The knee of an exoskeleton has a potentiometer on its axis, under a cover, and this piece holds it. The sensor is 13 mm across and 9 mm deep, with an M6 bush, a 1.5 mm locating tab 5 mm off its axis, a 10 mm shaft, and a plug header reaching 11 mm sideways. Seen from the cover, the tab lies 90° counter-clockwise from the header.

Taking depths from the cover's underside, the shaft's tip must lie at 19.4 mm. Three posts for M3 cover screws, on a 32 mm circle, end at 1.5 mm. Between them a collar of 24.4 mm bore, its top at 9.4 mm, with one 3.4 mm keyway midway between two posts, is open from above. The header must face midway between two posts, 120° counter-clockwise from the keyway as seen from the cover. The fitter should see the sensor go in, and it must go in only one way. Ten a year, indoors.

To be fitted from above in plain view, the sensor hangs in a cup that drops into the collar. The cover's own screws clamp it, so it needs none of its own.

The shaft's tip sets the cup's floor: 19.4 − 10 = 9.4 mm down, which leaves 0.4 mm above the sensor's body. The floor is 1.2 mm thick, with a 6.3 mm hole for the bush and a 1.7 mm one for the tab. A 24 mm outside centres it in the collar with 0.2 mm a side, and a 3 mm key fixes its angle.

Above a 1.2 mm rim only three legs, 6 mm wide, remain of the wall, so the header and its plug pass between two of them. Each ends in a 1.5 mm ear that fills the space between post and cover. It is printed in PA12, upright, so that the round that centres it comes out true.

The part in build123d (millimetres):

```python
"""Sensor bracket. Hangs the potentiometer from the cover's screws, so that it is fitted in plain view before the cover goes on. Z points toward the cover, whose underside is at Z = 22.7."""

import math
from build123d import *

PILOT_PLAY = 0.4
WALL = 0.8
CLEARANCE_HOLE = {3: 3.4, 4: 4.5, 5: 5.5}
COVER_Z = 23.5
COVER_PCD, COVER_SCREW_ANGLE, COVER_POST_D = 32, -4, 6.4
SEAT_BOSS_D = 24
POT_DEPTH = 9
POT_HOLE = 6.3
POT_TAB = 5
POT_TAB_D = 1.5
BRACKET_D, BRACKET_T, BRACKET_LEG_W, BRACKET_EAR_T, BRACKET_KEY = SEAT_BOSS_D, 1.2, 6, 1.5, (3, 2)
UP = (Align.CENTER, Align.CENTER, Align.MIN)
DOWN = (Align.CENTER, Align.CENTER, Align.MAX)


def polar(radius, angle):
    return Vector(radius * math.cos(math.radians(angle)), radius * math.sin(math.radians(angle)))


def spots(radius, angles):
    return [tuple(polar(radius, angle))[:2] for angle in angles]


FLIP = Rot(180, 0, 0)
COVER_SCREW_ANGLES = [COVER_SCREW_ANGLE + 120 * k for k in range(3)]
COVER_SCREWS = spots(COVER_PCD / 2, COVER_SCREW_ANGLES)
KEY_ANGLE = COVER_SCREW_ANGLE + 60
POST_Z = COVER_Z - WALL - BRACKET_EAR_T
POT_Z = COVER_Z - WALL - POT_DEPTH - PILOT_PLAY
POT_PLACE = Pos(0, 0, POT_Z) * Rot(0, 0, 90 + COVER_SCREW_ANGLE) * FLIP * Rot(0, 0, 180)  # its header looks midway between two posts

floor = POT_Z - BRACKET_T
with BuildPart() as bracket:
    with Locations((0, 0, floor)):
        Cylinder(BRACKET_D / 2, POST_Z - floor, align=UP)
    with Locations(Pos(0, 0, floor) * Rot(0, 0, KEY_ANGLE)):
        Box(BRACKET_D / 2 + BRACKET_KEY[1], BRACKET_KEY[0], BRACKET_T, align=(Align.MIN, Align.CENTER, Align.MIN))
    with BuildSketch(Plane.XY.offset(POT_Z + BRACKET_T)):  # three legs stay of its wall
        Circle(BRACKET_D)
        for angle in COVER_SCREW_ANGLES:
            Rectangle(BRACKET_D, BRACKET_LEG_W, rotation=angle, align=(Align.MIN, Align.CENTER), mode=Mode.SUBTRACT)
    extrude(amount=COVER_Z, mode=Mode.SUBTRACT)
    with BuildSketch(Plane.XY.offset(POST_Z)):  # ears
        for angle in COVER_SCREW_ANGLES:
            Rectangle(COVER_PCD / 2, BRACKET_LEG_W, rotation=angle, align=(Align.MIN, Align.CENTER))
        with Locations(*COVER_SCREWS):
            Circle(COVER_POST_D / 2)
            Circle(CLEARANCE_HOLE[3] / 2, mode=Mode.SUBTRACT)
    extrude(amount=BRACKET_EAR_T)
    with Locations(POT_PLACE):
        Cylinder(BRACKET_D / 2 - BRACKET_T, COVER_Z, align=DOWN, mode=Mode.SUBTRACT)
        Cylinder(POT_HOLE / 2, BRACKET_T, align=UP, mode=Mode.SUBTRACT)
        with Locations((POT_TAB, 0, 0)):
            Cylinder((POT_TAB_D + 0.2) / 2, BRACKET_T, align=UP, mode=Mode.SUBTRACT)

result = bracket.part
```
